A wheeled cabinet has a 6 mm steel floor plate, 1092 x 916 mm, which needs stiffening from below by two members along its length, 140 mm to each side of the middle. Side walls hold the plate up along its short edges. From the middle of the plate, one member carries at worst 110 N from a pump near x 0, 270 N from a transformer at x -428 and 200 N from a frame post at x -304. The plate lies 128 mm above the ground, and at least 70 mm must stay free for thresholds. On one side of the middle, three M6 threaded holes go through the plate: 120 mm out at x -36 and x 150, and 160 mm out at x 390. Their screws end flush with its underside. The cabinet is welded and coated as one, for indoor use; 60 members are needed a year.

The member has to be stiff in little height and easy to weld to a flat plate. I saw it from 40 x 40 x 2 mm S235 square tube, which leaves 88 mm above the ground. At 1040 mm long, it ends 26 mm short of each plate edge.

The three loads bend it with 76 N m under the post. That is about 22 MPa, with a sag of 0.6 mm in the middle. A 280 mm strip of the plate alone has a fourteenth of the tube's stiffness and would sag about 8 mm. The tube has no holes, and its ends stay open. The long edges of one tube run right under the plate's three threaded holes, so its welds are stitched and stop 15 mm short of each hole.

CAD program (build123d, mm):

```python
"""Runner."""

from build123d import *

X = Vector(1, 0, 0)
CUT = Mode.SUBTRACT
TUBE = 40
TUBE_WALL = 2
TUBE_R = 4
RUNNER_L = 1040


def seat(point, way, across=None):
    """A place whose z axis points along way."""
    return Plane(origin=point, x_dir=across, z_dir=way).location


def rods(starts, way, d, length, mode=Mode.ADD):
    with Locations(*[seat(start, way) for start in starts]):
        Cylinder(d / 2, length, align=(Align.CENTER, Align.CENTER, Align.MIN), mode=mode)


def holes(starts, way, d, depth):
    rods(starts, way, d, depth, CUT)


def box_tube(length):
    """Frame tube along x, about its middle."""
    with BuildSketch(Plane.YZ) as section:
        RectangleRounded(TUBE, TUBE, TUBE_R)
        RectangleRounded(TUBE - 2 * TUBE_WALL, TUBE - 2 * TUBE_WALL, TUBE_R - TUBE_WALL, mode=CUT)
    extrude(section.sketch, amount=length / 2, both=True)


def frame_member(length, *rows):
    """A length of frame tube. A row is (the wall's outward way, places along it, diameter)."""
    with BuildPart() as member:
        box_tube(length)
        for way, places, d in rows:
            holes([X * x + way * TUBE / 2 for x in places], -way, d, TUBE / 2)
    return member.part


result = frame_member(RUNNER_L)
```
